This arm carries a longboard's axle and swings to steer. Datum: where the swing line crosses the kingpin squarely; y runs up the swing line, which rises at 45° to the road, and z along the kingpin toward the road.

- Axle: steel, across at y = -19; 8.5 mm thick for 175 mm, 7.95 mm beyond. The thick length has an 80 mm knurl, which the model leaves plain. It must never turn or slide. Wheel stacks, starting with 12 mm rings, bear on this part 92.5 mm each side.
- Pivot cup: 12.4 mm bore with a round bottom, mouth at y = 30, bottom at y = 38.
- Bushings, 25 mm across, press from both sides: 15.75 mm long from z = -19.25, and 11.25 mm long from z = 13.75.
- Kingpin: 9.525 mm. The arm must tilt off it for bushing changes.
- Washer rims, 27.2 and 23.7 mm across, reach z = -17.65 and 12.15. Both must stop the arm at about 28.5° of swing.
- Load: 1,000 N at the axle, or 500 N with 53 Nm of tipping.
- Outdoors. 100,000 a year.

Casting the arm round its axle locks the two together and avoids drilling a hole 185 mm long. It is aluminium A356 from a permanent die, aged to T5 and powder coated.

The beam is 18 mm thick and deepens from its tips to the yoke, as the bending does. Hubs 13 mm across give the 12 mm rings a full face.

The bushing seats lie at z = -3.5 and 2.5, leaving a 6 mm ring between them. Its 16 x 18 mm hole clears the kingpin at full swing and lets the arm tilt off.

The stops are flats. One is the face at z = -9. The other is the floor of a 4 mm deep hollow at z = 5. Both meet their washer rims at 28.5°.

Tipping puts about 53 x cos 45° / 0.032 = 1,200 N sideways on the stem's ball. Bending grows toward the yoke, so the 12 mm stem flares to 17 mm through a 15 mm radius.

The model, in CadQuery:

```python
"""Hanger."""

import cadquery as cq
from math import cos, radians, sin, tan

DRAFT = 2
HANGER_W, HANGER_T, HANGER_EDGE, AXLE_OFFSET, HUB_D = 185, 18, 3, 19, 13
HANGER_LEVELS = {  # half outlines: back and front of the wing's tip, wing's middle, wing's root, yoke's corner, yoke's top
    -HANGER_T / 2: [(89.5, -25), (89.5, -14), (58, -10), (29, -3), (26, 6), (6, 20)],
    0: [(90, -28), (90, -10), (58, -7), (31, 0), (28, 8), (8, 22)],
    HANGER_T / 2: [(89.5, -26), (89.5, -13), (58, -12), (30, -10), (27, 3), (6, 21)]}
HANGER_RADII = (4, 4, 80, 4, 6, 6)
RING_HOLE_W, RING_HOLE_L, RING_HOLE_Y = 16, 18, 1  # clears the kingpin at full swing, and lets the hanger tilt off it
BARREL_SEAT, CONE_SEAT, SEAT_PLAY, SEAT_FLARE = 3.5, 2.5, 0.5, 4  # the ring's two faces; each takes a standard 25 bushing
GATE_L, GATE_T, GATE_Y = 34, 10, -28.5  # flat where the gate is cut off
EYE_L, EYE_W, EYE_DEPTH = 48, 27, 4
DIMPLE_D, DIMPLE_X, DIMPLE_DEPTH = 6.5, 20, 8
STEM_D, STEM_TIP = 12, 38
ROOT_D, ROOT_Y, ROOT_ANGLE, ROOT_R = 17, 21, 30, 15  # the stem flares into the yoke
BUSHING_D = 25
BUSHING_EDGE = 1.5
AXLE_L, AXLE_D, JOURNAL_D = 255, 8.5, 7.95  # journal for 608 bearings
AXLE_SHANK = 175
AXLE_THREAD_D, AXLE_THREAD_L, RUN_OUT, UNF24 = 7.94, 10, 1.7, 25.4 / 24  # 5/16-24
PITCH_D = AXLE_THREAD_D - 0.65 * UNF24


def near(shapes, *points):
    """The vertex, edge or face nearest to each point."""
    return [min(shapes, key=lambda shape: (shape.Center() - cq.Vector(point)).Length) for point in points]


def mirrored(half):
    return half + [(-x, *rest) for x, *rest in reversed(half)]


def both_ends(half):
    return [(r, -z) for r, z in half] + half[::-1]


def hanger_outline(z, half):
    outline = cq.Workplane("XY", origin=(0, 0, z)).polyline(mirrored(half)).close().val()
    for corner, radius in zip(half, HANGER_RADII):
        outline = outline.fillet2D(radius, near(outline.Vertices(), *mirrored([corner])))
    return outline


def bushing_seat(level):
    return (
        cq.Workplane("XY", origin=(0, 0, level))
        .circle((BUSHING_D + SEAT_PLAY) / 2)
        .extrude(HANGER_T / 2, taper=-5)
        .edges("<Z")
        .fillet(BUSHING_EDGE)
    )


def hanger_eye():
    """The hollow round the cone, with a dimple at each end; the cone's seat is sunk into its floor."""
    floor = cq.Workplane("XY", origin=(0, 0, HANGER_T / 2 - EYE_DEPTH))
    eye = (
        floor.moveTo(-EYE_L / 2, 0)
        .threePointArc((0, -EYE_W / 2), (EYE_L / 2, 0))
        .threePointArc((0, EYE_W / 2), (-EYE_L / 2, 0))
        .close()
        .val()
    )
    eye = eye.fillet2D(3, eye.Vertices())
    hollow = (
        cq.Workplane("XY", origin=(0, 0, HANGER_T / 2 - EYE_DEPTH))
        .newObject([eye])
        .toPending()
        .extrude(EYE_DEPTH + 1, taper=-10)
        .edges("<Z")
        .fillet(BUSHING_EDGE)
    )
    dimples = (
        cq.Workplane("XY", origin=(0, 0, HANGER_T / 2))
        .workplane(invert=True)
        .pushPoints([(-DIMPLE_X, 0), (DIMPLE_X, 0)])
        .circle(DIMPLE_D / 2)
        .extrude(DIMPLE_DEPTH, taper=8)
    )
    return hollow.union(dimples).edges("<Z").fillet(1)


def make_axle():
    tip, thread = AXLE_L / 2, AXLE_L / 2 - AXLE_THREAD_L
    end = [(AXLE_D / 2, AXLE_SHANK / 2), (JOURNAL_D / 2, AXLE_SHANK / 2 + 0.5), (JOURNAL_D / 2, thread - RUN_OUT), (PITCH_D / 2, thread - RUN_OUT + 0.5),
           (PITCH_D / 2, thread), (AXLE_THREAD_D / 2, thread), (AXLE_THREAD_D / 2, tip - 0.7), (AXLE_THREAD_D / 2 - 0.7, tip), (0, tip)]
    return (
        cq.Workplane("XZ")
        .polyline(both_ends(end[::-1]))
        .close()
        .revolve(360, (0, 0, 0), (0, 1, 0))
    )


def make_stem():
    ball, neck = STEM_TIP - STEM_D / 2, ROOT_Y + (ROOT_D - STEM_D) / 2 / tan(radians(ROOT_ANGLE))
    run = ROOT_R * tan(radians(ROOT_ANGLE / 2))  # from the neck's corner to each end of its arc
    return (
        cq.Workplane("XY")
        .moveTo(0, BUSHING_D / 2)
        .lineTo(ROOT_D / 2, BUSHING_D / 2)
        .lineTo(ROOT_D / 2, ROOT_Y)
        .lineTo(STEM_D / 2 + run * sin(radians(ROOT_ANGLE)), neck - run * cos(radians(ROOT_ANGLE)))
        .tangentArcPoint((STEM_D / 2, neck + run), relative=False)
        .lineTo(STEM_D / 2, ball)
        .tangentArcPoint((0, STEM_TIP), relative=False)
        .close()
        .revolve(360, (0, 0, 0), (0, 1, 0))
    )


axle = make_axle().rotate((0, 0, 0), (0, 1, 0), 90).translate((0, -AXLE_OFFSET, 0))
hub = cq.Workplane("YZ", origin=(0, -AXLE_OFFSET, 0)).circle(HUB_D / 2).extrude(HANGER_W / 2, both=True)
gate = cq.Workplane("ZX", origin=(0, GATE_Y, 0)).slot2D(GATE_L, GATE_T, 90).extrude(3, taper=-20)
flare = cq.Solid.makeCone(
    BUSHING_D / 2 + SEAT_FLARE, BUSHING_D / 2, SEAT_FLARE, pnt=cq.Vector(0, 0, -HANGER_T / 2)
)
ring_hole = (
    cq.Workplane("XY")
    .center(0, RING_HOLE_Y)
    .slot2D(RING_HOLE_L, RING_HOLE_W, 90)
    .extrude(BARREL_SEAT, taper=-2 * DRAFT)
    .mirror("XY", union=True)
)

outlines = [hanger_outline(z, half) for z, half in HANGER_LEVELS.items()]
hanger = (
    cq.Workplane(obj=cq.Solid.makeLoft(outlines, True))
    .edges("<Z or >Z")
    .fillet(HANGER_EDGE)
    .union(hub)
    .union(make_stem())
    .union(gate)
    .cut(hanger_eye())
    .cut(bushing_seat(CONE_SEAT))
    .cut(bushing_seat(BARREL_SEAT).rotate((0, 0, 0), (1, 0, 0), 180))
    .cut(cq.Workplane(obj=flare))
    .cut(ring_hole)
    .cut(axle)
)

result = hanger
```
